- Weather cover over the front electronics bay of a crop sprayer; lifts off upward.
- Datum: aircraft's middle at arm height; x across, y toward the nose, z up.
- Covers a deck at z = 22 that reaches (±230, 366) and y = 461. Leads rise to z = 55. The deck runs on under the back wall to y = 232, on two square 40 mm rails along x = ±150.
- Square 40 mm arms leave along lines through (±200, 398), 8.5 degrees off the x axis.
- A 60 mm round locking sleeve lies on the y axis from y = 453 outward.
- The tank hangs close behind: its face is at y = 264 at z = 106, and its corners are at z = 92 over (±160, 229). The face leans out to y = 280 at z = 174. The tank goes in after the cover and lifts out before it.
- M3 threads face outward at (±94, 464, 0) and (±172, 256, 0).
- A gasket presses on the inner wall from z = 22 to 34.
- Sun, chemicals, hose water.
- 300 a year.

ASA stands sunlight without paint. Injection moulding is dear for 300 a year, but a formed sheet would need every opening trimmed by hand.

The wall is 2 mm with 2 degrees of draft. Only the wall round the sleeve's pocket differs: it has 0.6 degrees a side and grows from 1.5 mm at the rim to about 3.3 at the roof, where a sink mark may show. The arm openings run down through the rim at z = -16, so the tool needs no slides and the canopy drops over fitted arms. Only the four screw holes are drilled.

A pocket 13.5 mm deep, under a brow at z = 56, clears the locking sleeve, with its back at y = 453. The domed crown reaches z = 106, well above the leads, and sheds water. Drooping wings run out to x = 238 at the rim and cover the deck's corners.

The back wall stands about 10 mm clear of the tank, and a sloping facet behind each wing keeps a similar gap under the tank's corners. Beneath them the canopy can rise only some 15 mm, so the tank must come out before the canopy lifts off. No opening rises past z = 32, so the gasket meets closed wall above it.

The part in build123d (millimetres):

```python
"""Front canopy."""

import functools
import math
from collections import defaultdict
from build123d import *

def sin(degrees):
    return math.sin(math.radians(degrees))


def cos(degrees):
    return math.cos(math.radians(degrees))


def tan(degrees):
    return math.tan(math.radians(degrees))


def whole(half):
    """An outline from its right half, which runs anticlockwise."""
    return half + [(-p[0], *p[1:]) for p in reversed(half)]


CLEAR = {3: 3.4, 4: 4.5, 5: 5.5, 6: 6.6, 8: 8.4}  # clearance holes
SIDE_ROTOR = (891, 501)
SWEEP = 8.5  # of the side arms, off the cross axis
CANOPY_WALL, CANOPY_DRAFT, CANOPY_EDGE, CANOPY_RIM = 2, 2, 3, -16
CANOPY_SIDE, CANOPY_END, CREASE_R, VALLEY_R = 174.5, 466.5, 6, 12
CANOPY_NOSE = [(CANOPY_SIDE, 277, 12), (238, 367, 7), (129, 458, 7), (103, CANOPY_END, 12)]
CANOPY_PLAN = {"Front": [(122, 270, 8), (156, 229, 12), (CANOPY_SIDE, 229, 8), *CANOPY_NOSE],
               "Rear": [(88, 250, 12), (118, 229, 12), (CANOPY_SIDE, 229, 8), *CANOPY_NOSE]}
CROWN = {"Front": (252, 106), "Rear": (245, 105)}  # y and z of its top
CROWN_R = (1200, 650)  # across and along
WING = (122, 320, 93, 340, 25)  # x, y and z of its highest line, radius along the aircraft, droop
SHOULDER = {"Front": [(130, 262, 99), (170, 240, 73), (170, 290, 66)], "Rear": [(112, 262, 100), (170, 240, 68), (170, 290, 62)]}  # three points of the facet behind each wing
BROW = (72, 59, 453, 56, 6)  # the pocket round the end arm: half width at its mouth and at its back, y of its back, height of the brow, corner
BROW_WALL, CORE_DRAFT = 1.5, 0.6  # the pocket's wall runs on up to the roof behind the brow, so that the core forms both
NOTCH_Z, STUB_NOTCH, SLEEVE_NOTCH = 27, 43, 32
BACK_NOTCH = (160, 245, 284)  # the back wall is open within this x, and the skirt starts at this y
CANOPY_SCREW_X, CANOPY_SCREW_Y = 94, 256
X = Vector(1, 0, 0)
Y = Vector(0, 1, 0)


def rod(at, way, d, length):
    return Solid.make_cylinder(d / 2, length, Plane(origin=at, z_dir=way))


def block(x0, x1, y0, y1, z0, z1):
    return Solid.make_box(x1 - x0, y1 - y0, z1 - z0, Plane(origin=(x0, y0, z0)))


def inset(points, by):
    """An anticlockwise outline with each side moved inward."""
    moved = []
    for a, b, c in zip(points[-1:] + points[:-1], points, points[1:] + points[:1]):
        u, v = (Vector(p[1] - q[1], q[0] - p[0]).normalized() for p, q in ((a, b), (b, c)))
        step = (u + v) * (by / (1 + u.dot(v)))
        moved.append((b[0] + step.X, b[1] + step.Y, *b[2:]))
    return moved


def outline(points):
    """A sketch through corners (x, y) or (x, y, radius)."""
    with BuildSketch(mode=Mode.PRIVATE) as sketch:
        Polygon(*[p[:2] for p in points], align=None)
        for p in points:
            if len(p) > 2:
                fillet(sketch.vertices().sort_by_distance((p[0], p[1], 0))[0], p[2])
    return sketch.sketch


def facet(a, b, c, wall=0):
    """The plane through three points, which run anticlockwise as seen from outside, moved in by a wall."""
    return Plane(a, z_dir=(Vector(b) - Vector(a)).cross(Vector(c) - Vector(a))).offset(-wall)


ROOF, UPRIGHT, ANY = (0.3, 2), (-0.3, 0.3), (-2, 2)  # kinds of faces, by the z of their normals


def edges_between(part, one=ANY, other=ANY):
    """The edges at which faces of two kinds meet at an angle."""
    normals = defaultdict(list)
    for face in part.faces():
        for edge in face.edges():
            normals[edge].append(face.normal_at(edge @ 0.5))
    return [edge for edge, (a, b) in normals.items() if a.get_angle(b) > 1 and any(one[0] < p.Z < one[1] and other[0] < q.Z < other[1] for p, q in ((a, b), (b, a)))]


def hole(at, way, d, depth, **more):
    """A drilled hole: where it starts, its direction, diameter and depth."""
    return {"at": tuple(at), "along": tuple(way), "d": d, "depth": depth, **more}


def drilled(holes):
    """What a list of holes takes away; threads are plain, at the major diameter."""
    tools = []
    for h in holes:
        at, way = Vector(h["at"]), Vector(h["along"])
        tools.append(rod(at, way, h.get("tap", h.get("ream", h["d"])), h.get("tap_depth", h["depth"])))
        if h.get("blind"):
            point = Solid.make_cone(h["d"] / 2, 0, 0.3 * h["d"], Plane(origin=at + way * h["depth"], z_dir=way))
            tools[-1] = tools[-1].fuse(rod(at, way, h["d"], h["depth"]), point)
    return tools


def arch(at, top, radius, reach):
    """A sketch under a circular arc that runs between the two ends of reach."""
    a, b = ((u, top - radius + math.sqrt(radius ** 2 - (u - at) ** 2)) for u in reach)
    return Face(Wire([Edge.make_three_point_arc(a, (at, top), b), *Wire.make_polygon([b, (b[0], -400), (a[0], -400), a], False).edges()]))


def drafted(plan, draft, wall, low, high):
    """An upright body on a plan at the canopy's rim."""
    def level_plan(z):
        by = wall + (z - CANOPY_RIM) * tan(draft)
        rim = outline(plan).wire()
        return Pos(0, 0, z) * (rim.offset_2d(-by) if by else rim)

    return Solid.make_loft([level_plan(low), level_plan(high)], True)


def over_wing(end, wall):
    """What the drooping wing and the shoulder's facet take off the crown at +x."""
    x, y, z, radius, droop = WING
    along = Vector(cos(droop), 0, -sin(droop))
    with BuildPart(mode=Mode.PRIVATE) as part:
        add(block(40, 260, 210, 480, 0, 130))
        extrude(Plane((x, 0, z), x_dir=Y, z_dir=along) * arch(y, -wall, radius - wall, (200, 490)), amount=200, both=True, mode=Mode.SUBTRACT)
        split(bisect_by=facet(*SHOULDER[end], wall), keep=Keep.TOP)
        fillet(edges_between(part.part, (-0.99, -0.3), (-0.99, -0.3)), VALLEY_R + wall)
    return part.part


@functools.cache
def canopy_body(end, wall=0):
    """The canopy as a solid; with a wall, the room inside it."""
    (apex, top), (across, along), wing = CROWN[end], CROWN_R, over_wing(end, wall)
    section = Plane.XZ * arch(0, along - wall, across - wall, (-260, 260))
    with BuildPart() as body:
        add(drafted(whole(CANOPY_PLAN[end]), CANOPY_DRAFT, wall, CANOPY_RIM - wall, top + 2))
        add(Solid.make_loft([(Pos(0, apex, top - along) * Rot(turn, 0, 0) * section).outer_wire() for turn in range(6, -37, -6)]), mode=Mode.INTERSECT)
        add([wing, wing.mirror(Plane.YZ)], mode=Mode.SUBTRACT)
        fillet(edges_between(body.part, ROOF, ROOF), CREASE_R - wall)
        fillet(edges_between(body.part, ROOF, UPRIGHT), CANOPY_EDGE - wall)
    return body.part


def canopy_holes():
    return [h for s in (1, -1) for h in (hole((s * CANOPY_SCREW_X, CANOPY_END, 0), -Y, CLEAR[3], 6), hole((s * CANOPY_SIDE, CANOPY_SCREW_Y, 0), -s * X, CLEAR[3], 6))]


def side_arm(side):
    """A side arm in its bay: the origin at the rotor, x outward along the arm."""
    return Pos(side * SIDE_ROTOR[0], SIDE_ROTOR[1]) * Rot(0, 0, 90 - side * (90 - SWEEP))


def pocket_plan(y):
    """The pocket's right half, from its back out to y."""
    mouth, back, deep, _, corner = BROW
    return [(back, deep, corner), (back + (mouth - back) * (y - deep) / (CANOPY_END - deep), y)]


def gateway(half, top, corner):
    """A notch that opens downward through the rim."""
    low = CANOPY_RIM - CANOPY_WALL
    return outline(whole([(half + (top - low) * tan(CANOPY_DRAFT), low), (half, top, corner)]))


@functools.cache
def canopy_moulding(end):
    (wide, skirt, deep), (mouth, _, _, brow, corner) = BACK_NOTCH, BROW
    plan, low, high = whole(pocket_plan(CANOPY_END + 10)), CANOPY_RIM - 2 * CANOPY_WALL, CROWN[end][1]
    pocket = drafted(plan, CORE_DRAFT, 0, low, high)
    with BuildPart() as shell:
        add(canopy_body(end))
        add(canopy_body(end, CANOPY_WALL) - drafted(plan, -CORE_DRAFT, -BROW_WALL, low, high), mode=Mode.SUBTRACT)
        add(pocket & canopy_body(end, CANOPY_WALL), mode=Mode.SUBTRACT)
        add(pocket & Solid.extrude((Plane.XZ * gateway(mouth + corner, brow, corner)).face(), Y * 500), mode=Mode.SUBTRACT)
        for s in (1, -1):
            extrude(side_arm(s) * (Plane.YZ.offset(-700) * gateway(STUB_NOTCH / 2, NOTCH_Z, 2)), amount=60, both=True, mode=Mode.SUBTRACT)
        extrude(Plane.XZ.offset(-BROW[2]) * gateway(SLEEVE_NOTCH, SLEEVE_NOTCH, SLEEVE_NOTCH - 2), amount=10, both=True, mode=Mode.SUBTRACT)
        back = whole([(200, 200), (200, skirt), (wide, skirt), (wide - 20, deep)])
        loft([Pos(0, 0, z) * outline(inset(back, (z - NOTCH_Z) * tan(CANOPY_DRAFT))) for z in (low, NOTCH_Z)], ruled=True, mode=Mode.SUBTRACT)
    return shell.part


end = "Front"

moulding = canopy_moulding(end)
with BuildPart() as shell:
    add(moulding)
    add(drilled(canopy_holes()), mode=Mode.SUBTRACT)

result = shell.part
```
